- Covers the open side of a shaft-mounted fan, so that air drawn in from behind is thrown forward into cooling ducts of 500 mm². Also keeps the motor leads off the fan.
- Datum: the rear end face of the spindle's tubular sleeve. The bore is 76 mm, opened to 77.2 mm over the last 2 mm.
- The fan is 56 mm across, from 10 to 1 mm in front of the datum. Its screw head ends 0.8 mm in front.
- A cap bears on the datum face. It is hollow, 74 mm inside at its mouth, with screw bosses from 14.5 mm behind.
- Four M4 screws run lengthwise at 34.5 mm radius. The shroud must not turn.
- Five leads, three at 220 V and two earths, pass the fan at 34.5 mm radius, 68 degrees from a screw. Their slack lies behind the shroud and must be held.
- Any moulding must come from a plain open-and-shut tool.
- 3,000 a year.

A radial fan needs a close cover with a hole in the middle, or the air slips back over the blades. The cover here is a 2 mm plate, 1 mm behind the blades. Its eye is 38 mm across and has about 670 mm² open, more than the ducts. A ring and spokes 1.6 mm wide cross the eye, so that the slack leads cannot sag into the fan.

A 77 mm rim drops into the sleeve's step, and the cap holds it there. Four notches of 4.5 mm fit round the M4 screws and stop it turning. Walls 12 mm long behind the notches keep the leads away from the threads.

The leads pass the fan in a channel 7.4 mm wide and 13 mm long, whose wall clears the fan by 1.2 mm. It is open outward: the leads are laid in from the side, and the sleeve then closes it. Two slots take a cable tie.

All of this draws straight out of a two-part mould. PBT-GF30 V0 is stiff and flame-retardant, which matters beside live leads.

CAD program (CadQuery, mm):

```python
"""Fan shroud. Its rim lies in the sleeve under the cap. One channel takes the leads past the fan; four guide the cap's screws past the leads."""

import cadquery as cq

BODY_D = 80
SLEEVE_BORE = 76
DUCTS = 12
SCREWS, SCREW_R = 4, 34.5
CLEARANCE = {3: 3.4, 4: 4.5}
REAR_LOBE_ANGLE = 360 / DUCTS
LEAD_ANGLE = 38
SHROUD_T, SHROUD_SEAT_D, SHROUD_RIM_BORE, SHROUD_PLAY, SHROUD_ANGLE = 2, 77.2, 70, 0.2, 180 / SCREWS
EYE_RS, EYE_SLOT_W, EYE_SPOKES, SHROUD_RIB = (9.2, 16.3), 5.5, 12, 1.6  # the guarded eye, 38 across
CHANNEL_W, CHANNEL_L, SCREW_GUIDE_L = 7.4, 13, 12
TIE_R, TIE_ANGLE, TIE_SLOT, TIE_PITCH = 31.8, 30, (2, 3.5), 4
LEADS = REAR_LOBE_ANGLE + LEAD_ANGLE
DRAFT = 1
CAP_WALL = 3


def half_section(outside, inside):
    return [(d / 2, z) for d, z in outside + inside[::-1]]


SHROUD_D, SHROUD_RIM_D = BODY_D - 2 * CAP_WALL - 2 * SHROUD_PLAY, SHROUD_SEAT_D - SHROUD_PLAY
SHROUD = ([(SHROUD_RIM_D, SHROUD_T), (SHROUD_RIM_D, 0), (SHROUD_D, 0), (SHROUD_D, -SHROUD_T)],
          [(SHROUD_RIM_BORE, SHROUD_T), (SHROUD_RIM_BORE, 0), (0, 0), (0, -SHROUD_T)])
NOTCH_L = BODY_D - 2 * SCREW_R  # between the centres of a notch's round ends


def around(count, start=0):
    return [start + k * 360 / count for k in range(count)]


def grille(radii, width, spokes, spoke_width):
    slots = cq.Sketch()
    for r in reversed(radii):
        slots = slots.circle(r + width / 2).circle(r - width / 2, mode="s")
    for angle in around(spokes)[:spokes // 2]:
        slots = slots.rect(BODY_D, spoke_width, angle=angle, mode="s")
    return slots


def notches(width, angles):
    """Round-ended notches from the screws' circle outward."""
    places = [
        cq.Location(cq.Vector(0, 0, 0), cq.Vector(0, 0, 1), angle - SHROUD_ANGLE)
        * cq.Location(cq.Vector(BODY_D / 2, 0, 0))
        for angle in angles
    ]
    return cq.Sketch().push(places).slot(NOTCH_L, width)


shroud = (
    cq.Workplane("XZ")
    .polyline(half_section(*SHROUD))
    .close()
    .revolve(360, (0, 0, 0), (0, 1, 0))
)

for width, angles, d, root, length in ((CHANNEL_W, [LEADS], SLEEVE_BORE - SHROUD_PLAY, 0, CHANNEL_L),
                                       (CLEARANCE[4], around(SCREWS), SHROUD_D - SHROUD_PLAY, -SHROUD_T, -SCREW_GUIDE_L)):
    section = (
        notches(width + 2 * SHROUD_RIB, angles)
        .slot(NOTCH_L, width, mode="s")
        .reset()
        .circle(d / 2, mode="i")
    )
    guides = cq.Workplane("XY", origin=(0, 0, root)).placeSketch(section).extrude(length, taper=DRAFT / 2)
    openings = cq.Workplane("XY").placeSketch(notches(width, angles).reset()).extrude(SHROUD_T, both=True)
    shroud = shroud.union(guides).cut(openings)

eye = (
    cq.Workplane("XY")
    .placeSketch(grille(EYE_RS, EYE_SLOT_W, EYE_SPOKES, SHROUD_RIB))
    .extrude(-SHROUD_T)
)
ties = (
    cq.Workplane("XY")
    .transformed(rotate=(0, 0, TIE_ANGLE - SHROUD_ANGLE))
    .center(TIE_R, 0)
    .rarray(TIE_PITCH, 1, 2, 1)
    .rect(*TIE_SLOT)
    .extrude(-SHROUD_T)
)

result = shroud.cut(eye).cut(ties)
```
